Each flank of a delivery robot's cargo box needs a cover that a technician can take off to reach the cables, which climb the box's wall 50 to 65 mm ahead of the cover's front edge. Datum: the floor under the drive axle; y to the rear, z up.
- The neighbouring covers leave an opening from y = −89.5 to 283.5 and from z = 283 to 1,078. Visible gaps of 1 to 3 mm are wanted.
- The outer face lies 215 mm from the robot's middle. The steel wall of the cargo box is 28 mm further in. A steel frame stands between them, 8 mm in from the outer face: posts 16 mm wide at y = −50 and 250, and a rail along the bottom with its top at z = 288.
- Four 22 mm bosses are bonded to the back at y = −10 and 210, z = 335 and 988. Screws from inside the box hold them.
- No screw may show, and once released the panel must be easy to pull out.
- Wiped daily. 240 a year.

The opening is flat, so the panel can be too. It is routed from 3 mm gloss ABS sheet, which matches plastic covers and needs no mould. A laser would melt and brown the edge, and ABS gives off poisonous fumes under it.

It measures 371 × 791.5 mm. That leaves a 1 mm gap in front, behind and above, and 2.5 mm below. With the screws out, nothing on its face gives a grip, so the lower edge has a notch 92 mm wide and 25 mm high for the fingers. The notch's corners have 7 mm radii, since a sharp inside corner would start a crack in ABS. The lower front corner is rounded to 8 mm.

The notch's height allows for the panel's drop. With the screws out the panel sinks 2.5 mm onto the cover below, and the frame's rail behind the notch stands 5 mm higher than that cover's edge. So 25 mm leaves 20 mm above the rail for fingers that are 12 to 16 mm thick. A 10 mm notch would leave 5 mm there, and a 20 mm one 15 mm.

The bosses stand 653 mm apart in height, so the middle gives under a hand. The frame's posts, 5 mm behind the sheet, catch it toward its front and rear edges, and the steel wall, 25 mm behind it, limits the middle. The same blank serves both sides, because its bosses can go on either face.

The model, in build123d:

```python
"""Side panel. y and z are measured from the brief's datum; x = 0 is the middle of the sheet's thickness."""

from build123d import *

WALL = 3  # ABS sheet
SEAM = 1  # gap between two covers
COLLAR_Y = -89
PANEL_REAR = 283
PANEL_Z0 = 284
PANEL_Z1 = 1078
NOTCH_Y, NOTCH_W, NOTCH_H = 93, 92, 25  # finger notch under each side panel, high enough to reach in over the frame's rail

foot, y0, y1 = PANEL_Z0 + 1.5 * SEAM, COLLAR_Y + SEAM / 2, PANEL_REAR - SEAM / 2
with BuildPart() as panel:
    with BuildSketch(Plane.YZ) as outline:
        with Locations((y0, foot)):
            Rectangle(y1 - y0, PANEL_Z1 - SEAM - foot, align=(Align.MIN, Align.MIN))
        fillet(outline.vertices().group_by(Axis.Y)[0].sort_by(Axis.X)[0], 8)
        with Locations((NOTCH_Y, foot)):
            RectangleRounded(NOTCH_W, 2 * NOTCH_H, 7, mode=Mode.SUBTRACT)
    extrude(amount=WALL / 2, both=True)

result = panel.part
```
